- Front half of a toy robot's left hand: a half-closed mitten with the thumb toward the body. It grips nothing and does not move at the wrist.
- Datum: wrist centre on the forearm's end face; z to the fingertips, x toward the body, y back, in mm.
- Forearm end wall: 1.4 thick, with an 8.0 hole. Behind it is a space 11 across and 4 deep, but only 2.7 deep at the front, where a screw post of the forearm crosses it. The forearm is also split, and closes round the wrist.
- The rear half of the hand meets this one at y = 0. Its screws, 1.4 diameter, reach 3 past that plane at (x, z) = (−0.6, 15.4), (4.8, 5.6) and (−4.4, 5.2).
- The hand often lands first when the 330 g robot falls 850 mm.
- 50,000 a year.

With nothing to grip, the hand can be a stout solid form that survives landing on its fingertips. ABS is tough enough and takes fine tapping screws.

Split at y = 0, the half draws from a two-plate mould, thumb included. It is up to 8 mm deep, which would sink as it cools, so three tapered pockets, 3 to 3.6 mm wide and up to 6 mm deep, core it from the hidden seam face. The flat faces of cuff and flange, up to 6.7 mm long in the direction of pull, would drag in the mould without draft. So each leans 0.5° from the seam, which takes off 0.06 mm at most and only widens the gaps to the forearm's wall.

The forearm holds it without a screw. A 7.8 mm wrist passes the 8 mm hole. At the seam, the 13.4 mm cuff stays 0.1 mm outside the end wall, and a 10.6 mm flange, nearly 2 mm thick, sits 0.15 mm inside it.

Three pilot holes, 1.15 mm wide and 3.8 to 5.6 mm deep, take the 3 mm of each screw that passes the seam, point included.

CAD program (build123d, mm):

```python
"""Left hand front."""

import math
from bisect import bisect
from functools import cache
from itertools import accumulate
from build123d import *

ELBOW = 36                  # the moulded bend of the arm
MITTEN_ROWS = [(1.2, -5, 5, -5, 5, 2), (4, -6.2, 7, -7, 7, 2.2), (7, -2.8, 8, -7.8, 7.8, 2.4), (10, 0.8, 7.8, -8, 8, 2.6), (13.3, -1.2, 6.6, -7.8, 7.8, 2.6), (16.2, -5, 4.2, -6.8, 6.8, 2.4),
               (18.2, -5.6, 1, -4.6, 4.6, 2.2), (18.8, -4, -2, -1.6, 1.6, 2)]
THUMB_ROWS = [(2.2, -4, 0, -3.2, 3.2, 2), (4.5, -7.1, 0.6, -5.6, 5.6, 2.3), (7.5, -7.5, -2.2, -5.2, 5.2, 2.3), (10.2, -7.4, -3.3, -3.9, 3.9, 2.1), (12.3, -6.9, -3.9, -2.4, 2.4, 2), (13, -5.9, -4.9, -0.8, 0.8, 2)]
ARM_WALL = 1.4
LEAN = math.tan(math.radians(1.5))      # draft of the skins at their seam
FLAT_DRAFT, RIB_DRAFT, WRIST_DRAFT = 1, 0.6, 0.5      # degrees; the last for the flat faces of cuff and flange
HAND_SCREWS = [(0.6, 15.4), (-4.8, 5.6), (4.4, 5.2)]
HAND_CORES = [(-0.3, 3.6, 3.2, 4.6), (4.2, 10.4, 3.6, 6), (0, -1, 3, 2.4)]      # x, z, diameter, depth; in the tables of rows, screws and cores x runs away from the body, and the code mirrors it
CUFF_D, WRIST_D, WRIST_FLANGE, WRIST_END = 13.4, 7.8, 10.6, {-1: -3.5, 1: -5}      # the wrist's end in the front and the rear half


def even(rows, count=22):
    """Rows at even steps, on curves that pass through the given ones without overshooting."""
    steps = [math.hypot(b[0] - a[0], max(abs(v - u) for u, v in zip(a[1:5], b[1:5]))) for a, b in zip(rows, rows[1:])]
    rates = [[(v - u) / h for u, v in zip(a, b)] for a, b, h in zip(rows, rows[1:], steps)]
    slopes = [rates[0], *([2 * p * q / (p + q) if p * q > 0 else 0 for p, q in zip(a, b)] for a, b in zip(rates, rates[1:])), rates[-1]]
    out = []
    for i in range(count):
        s, k = i * sum(steps) / (count - 1), 0
        while k < len(steps) - 1 and s > steps[k]:
            s, k = s - steps[k], k + 1
        t, h = s / steps[k], steps[k]
        out.append([(1 + 2 * t) * (1 - t) ** 2 * a + t * (1 - t) ** 2 * h * p + t * t * (3 - 2 * t) * b + t * t * (t - 1) * h * q
                    for a, b, p, q in zip(rows[k], rows[k + 1], slopes[k], slopes[k + 1])])
    return out


def inset_rows(rows, inset, floor=None):
    """The same shape, smaller by inset on every side; by floor at its lower end, if that is given."""
    def shrunk(low, high, below):
        return lambda v: low + below + (v - low) * (high - low - below - inset) / (high - low)
    z = shrunk(rows[0][0], rows[-1][0], inset if floor is None else floor)
    x = shrunk(min(r[1] for r in rows), max(r[2] for r in rows), inset)
    front, back = -min(r[3] for r in rows), max(r[4] for r in rows)
    return [(z(r[0]), x(r[1]), x(r[2]), r[3] * (1 - inset / front), r[4] * (1 - inset / back), r[5]) for r in even(rows)]


def spaced(fine, count):
    """Points at even steps along a chain of points."""
    run = [0, *accumulate((b - a).length for a, b in zip(fine, fine[1:]))]
    spots = [(min(bisect(run, s := run[-1] * k / count), len(run) - 1) - 1, s) for k in range(count + 1)]
    return [fine[i] + (fine[i + 1] - fine[i]) * ((s - run[i]) / (run[i + 1] - run[i])) for i, s in spots]


def bulge(turn, n):
    """A point of the unit outline of fullness n."""
    return [math.copysign(abs(v) ** (2 / n), v) if abs(v) > 1e-9 else 0 for v in (math.cos(turn), math.sin(turn))]


def half_section(z, x0, x1, front, back, n, side, tilt):
    """The outline at one height on one side of the seam, and a little past it; tilt gives flat ends their draft."""
    deep, half, past = (back if side > 0 else -front), (x1 - x0) / 2, 0.5
    lean = min(LEAN * deep, 0.3 * half)
    flat = [((x0 + x1) / 2 + (half - lean * s) * c, s * (deep + past) - past) for c, s in (bulge(k * math.pi / 300, n) for k in range(301))]
    points = spaced([Vector(x, side * y, z + tilt * y) for x, y in flat], 16)
    ways = [Vector(-lean, way * side * deep, way * tilt * deep).normalized() * (points[1] - points[0]).length for way in (1, -1)]
    return Wire([Edge.make_spline(points, ways, parameters=list(range(17)), scale=False), Edge.make_line(points[-1], points[0])])


def half_skin(rows, side, inset=0.0, floor=None):
    """A smooth solid through the rows, on one side of the seam."""
    rows, tilt = inset_rows(rows, inset, floor), math.tan(math.radians(FLAT_DRAFT))
    return Solid.make_loft([half_section(*r, side, tilt * (1 - 2 * k / (len(rows) - 1))) for k, r in enumerate(rows)])


def closed(curve, corners):
    """The face within a spline and straight lines from its end, round the corners, to its start."""
    points = [curve[-1], *corners, curve[0]]
    return Face(Wire([Edge.make_spline([Vector(p) for p in curve]), *(Edge.make_line(a, b) for a, b in zip(points, points[1:]))]))


def turned(points, smooth=False):
    """A solid of revolution about z through points (z, radius)."""
    rim = [Vector(0, r, z) for z, r in points]
    ends = [Vector(0, 0, rim[-1].Z), Vector(0, 0, rim[0].Z)]
    return Solid.revolve(closed(rim, ends) if smooth else Face(Wire.make_polygon([*rim, *ends])), 360, Axis.Z)


def slab(x0, x1, y0, y1, z0, z1):
    return Solid.make_box(abs(x1 - x0), abs(y1 - y0), abs(z1 - z0), Plane((min(x0, x1), min(y0, y1), min(z0, z1))))


def one_side(side):
    return slab(-70, 70, 0, 70 * side, -90, 90)


def rod(at, way, d, length, d_end=None):
    """A cylinder or a cone from a point along a direction."""
    plane = Plane(at, z_dir=way)
    return Solid.make_cylinder(d / 2, length, plane) if d_end is None else Solid.make_cone(d / 2, d_end / 2, length, plane)


def boss(at, way, d, length, draft=RIB_DRAFT):
    """A round boss or well, d across at the point, that widens from there by its draft."""
    return rod(at, way, d, length, d + 2 * length * math.tan(math.radians(draft)))


CUT = Mode.SUBTRACT
KEEP = Mode.INTERSECT


def wrist_wall(side, thick):
    """The forearm's end wall, in the hand's frame. In the rear half its inner face slopes along the mould's pull, which also keeps the hand from turning; in the front half that face is square, and only this cut leans, to give the flange its draft."""
    return Pos(0, 0, -thick) * Rot(-(ELBOW / 2 + FLAT_DRAFT) if side > 0 else WRIST_DRAFT, 0, 0) * slab(-12, 12, -12, 12, 0, 8)


def above(z, side):
    """All above a flat that starts at z on the seam and rises from there by its draft."""
    return Pos(0, 0, z) * Rot(side * WRIST_DRAFT, 0, 0) * slab(-12, 12, -12, 12, 0, 8)


def hand_cores(side):
    return [boss((-x, 0, z), (0, side, 0), d, depth, -1.5) for x, z, d, depth in HAND_CORES]


def hand_pilots():
    return [boss((-x, 0, z), (0, -1, 0), 1.15, depth, -RIB_DRAFT) for (x, z), depth in zip(HAND_SCREWS, (5.6, 3.8, 4.8))]


def hand_half(side):
    """A mitten and its thumb, +z toward the fingertips, cored from the seam."""
    end, turn = WRIST_END[side], 90 + 90 * side
    with BuildPart() as half:
        add(half_skin(MITTEN_ROWS, side).mirror(Plane.YZ))
        add(half_skin(THUMB_ROWS, side).mirror(Plane.YZ))
        # The cuff; under it the wrist and its flange, which both halves of the forearm close on
        add(turned([(0, CUFF_D / 2), (1.3, CUFF_D / 2), (2.7, CUFF_D / 2 - 1.8)]).rotate(Axis.Z, turn) & above(0.1, side))      # its cone ends inside the mitten, so no flat is left on top
        add(turned([(end + 0.5, WRIST_D / 2), (1, WRIST_D / 2)]).rotate(Axis.Z, turn))
        add((turned([(end - 0.1, WRIST_FLANGE / 2), (0, WRIST_FLANGE / 2)]).rotate(Axis.Z, turn) - wrist_wall(side, ARM_WALL + 0.15)) & above(end, side))
        add(one_side(side), mode=KEEP)
        add(hand_cores(side), mode=CUT)
    return half.part


@cache
def make_left_hand_front():
    with BuildPart() as half:
        add(hand_half(-1))
        add(hand_pilots(), mode=CUT)
    return half.part


result = make_left_hand_front()
```
